Two wheels of a barbecue trolley turn on one common axle, which passes through a pair of legs. From the middle of the trolley, the legs' outer faces are at 170.5 mm, the wheels' middle planes at 236 mm, and the hubs' inner and outer faces at 217 and 244 mm. A loose spacer tube on the axle reaches from each leg to 216.6 mm and keeps the wheel from sliding inward. The wheels must spin freely with a few tenths of a millimetre of end play however hard their fixings are tightened, and must come off with a spanner. Each wheel carries up to 135 N standing, and about three times that over a kerb. Bores in hubs and legs can follow the axle, up to 12 mm; expect wet grass and winters outdoors.

Bending is worst at the leg's outer face, 65.5 mm from the wheel's plane: 135 x 65.5 = 8.8 Nm. On an 11.112 mm bar that is 66 MPa standing and about 200 MPa over a kerb, which C45 carries without yielding.

The bar is a bright stock size, so its running surface needs no machining. It is sawn, and only the ends are turned. Each end steps down to M8 at a shoulder 244.4 mm from the middle. The washer and nut tighten against that shoulder and not against the hub, so the wheel keeps 0.4 mm of play there at any torque. The spacer leaves as much at the hub's inner face, which makes 0.8 mm for each wheel with the axle centred.

A relief, 2 mm wide and 6.2 mm in diameter, lets the threading tool run out and the washer sit flat. It lies outside the hub, so the wheel load doesn't bend it. The ends reach 257.4 mm, long enough for a washer and a lock nut. Zinc plating, 8 µm, keeps off rust.

The model, in OpenSCAD:

```openscad
// Axle.

$fn = 96;

WHEEL_Y = 236;
AXLE_D = 11.112;
BOSS_OUT = 8;
WHEEL_PLAY = 0.4;
AXLE_THREAD = 8;
AXLE_THREAD_L = 13;
RELIEF_D = 6.2;
RELIEF_W = 2;
AXLE_SHOULDER = WHEEL_Y + BOSS_OUT + WHEEL_PLAY;
AXLE_END = AXLE_SHOULDER + AXLE_THREAD_L;

r = AXLE_THREAD / 2;
neck = AXLE_SHOULDER + RELIEF_W;
end = [
    [AXLE_D / 2, AXLE_SHOULDER],
    [RELIEF_D / 2, AXLE_SHOULDER],
    [RELIEF_D / 2, neck],
    [r, neck],
    [r, AXLE_END - 1],
    [r - 1, AXLE_END],
    [0, AXLE_END],
];

module axle() {
    rotate_extrude()
        polygon(concat(
            end,
            [for (i = [len(end) - 1 : -1 : 0]) [end[i][0], -end[i][1]]]
        ));
}

axle();
```
